Fitters plug in a motor through an opening at the back of a robot's elbow, below a larger cast cover. This part closes the opening.

Sizes in mm, from the lower edge of the cast cover, on the centre line:
- Opening: 72 wide, reaching 63 down.
- M4 threads at ±33 across, 24 and 58 down, in 12 mm bosses that stand into the opening, level with the flat face.
- Flat face round the opening: 84 wide.
- The cast cover is fitted afterwards and laps over this part. Its recess is 80.4 wide, 3.2 deep and reaches 5.5 up from the edge, with 4 mm corners.
- Seals on liquid gasket against dust and splashes; must stay flat between its screws.
- 300 a year.

Nothing in this job needs a third dimension, so the hatch is a flat blank, finished when it leaves the laser apart from deburring and paint. 5052 aluminium doesn't rust where the paint gets chipped by a screwdriver.

The recess in the cover decides the thickness: 3 mm goes in with 0.2 to spare, and it is stiff enough to press the gasket between screws 66 mm apart.

The width is 80 mm. That laps the opening by 4 mm on each side and leaves 0.2 a side in the recess. The height is 74 mm: the top edge reaches 3 mm behind the cover, so water running down the cover drips past the joint, and the bottom edge laps the opening by 8. The corners have a 4 mm radius, like the recess.

Four plain 4.5 mm holes take the screws.

The model, in CadQuery:

```python
"""Hatch. The origin is the middle of its inner face, 34 below the cover's lower edge; y points up and z outward."""

import cadquery as cq

CLEARANCE = {3: 3.4, 4: 4.5, 5: 5.5, 6: 6.6, 8: 9, 10: 11, 12: 14}
HATCH_W = 80
HATCH_H = 74
HATCH_T = 3

result = (
    cq.Workplane("XY")
    .box(HATCH_W, HATCH_H, HATCH_T, centered=(True, True, False))
    .edges("|Z")
    .fillet(4)
    .faces(">Z")
    .workplane(origin=(0, -7, HATCH_T))
    .rarray(2 * 33, 2 * 17, 2, 2)
    .hole(CLEARANCE[4])
)
```
